Mains electrics sit in the base of a bench furnace, and this part closes that base from below while letting cooling air in. It lies between the front and rear walls of a housing 170 mm wide, which stand 178 mm apart, and against two ledges that start 61 mm either side of the centre line, and must not stand more than 1 mm below them. The ledges are flat out to 83 mm, where they bend up into the side walls, so no wall stands beside the part there. Measured from the housing's centre, M4 screws pass through it and four rubber feet at (±69, ±78) mm, and a pressed M4 earth stud sits at (−20, 48); the feet hold it 8 mm above the bench, and 2,000 are needed a year.

A flat plate is enough, since the ledges and four screws hold it. It is 1 mm DC01, punched and powder coated, so it fills the 1 mm depth without standing proud. At 166 × 177 mm it ends with the flat of the ledges, 2 mm inside the housing's sides, and has 0.5 mm of play at front and back.

The screw holes are 4.5 mm for M4. The stud's hole is 4 mm and lies midway between two rows of slots, with 8.5 mm of metal to each.

Air enters through 30 slots of 13 × 3 mm, in five columns and six rows. Together they open 30 × 37 = 1,110 mm². A 3 mm slot keeps fingers out. The outermost slots end 46.5 mm from the centre line, so the ledges cover none of them.

CAD program (build123d, mm):

```python
"""Bottom cover."""

from build123d import *

T = 1  # sheet thickness
FOOT_X, FOOT_Y = 69, 78
COVER_W, COVER_D, COVER_EARTH = 166, 177, (-20, 48)
VENT_L = 13
VENT_W = 3
INLET_PITCH, INLETS = (20, 24), (5, 6)  # air inlets in the cover
M4_CLEAR = 4.5
STUD_HOLE = 4
FEET = [(x * FOOT_X, y * FOOT_Y) for x in (-1, 1) for y in (-1, 1)]

with BuildPart() as cover:
    with BuildSketch():
        Rectangle(COVER_W, COVER_D)
        with Locations(*FEET):
            Circle(M4_CLEAR / 2, mode=Mode.SUBTRACT)
        with Locations(COVER_EARTH):
            Circle(STUD_HOLE / 2, mode=Mode.SUBTRACT)
        with GridLocations(*INLET_PITCH, *INLETS):
            SlotOverall(VENT_L, VENT_W, mode=Mode.SUBTRACT)
    extrude(amount=T)

result = cover.part
```
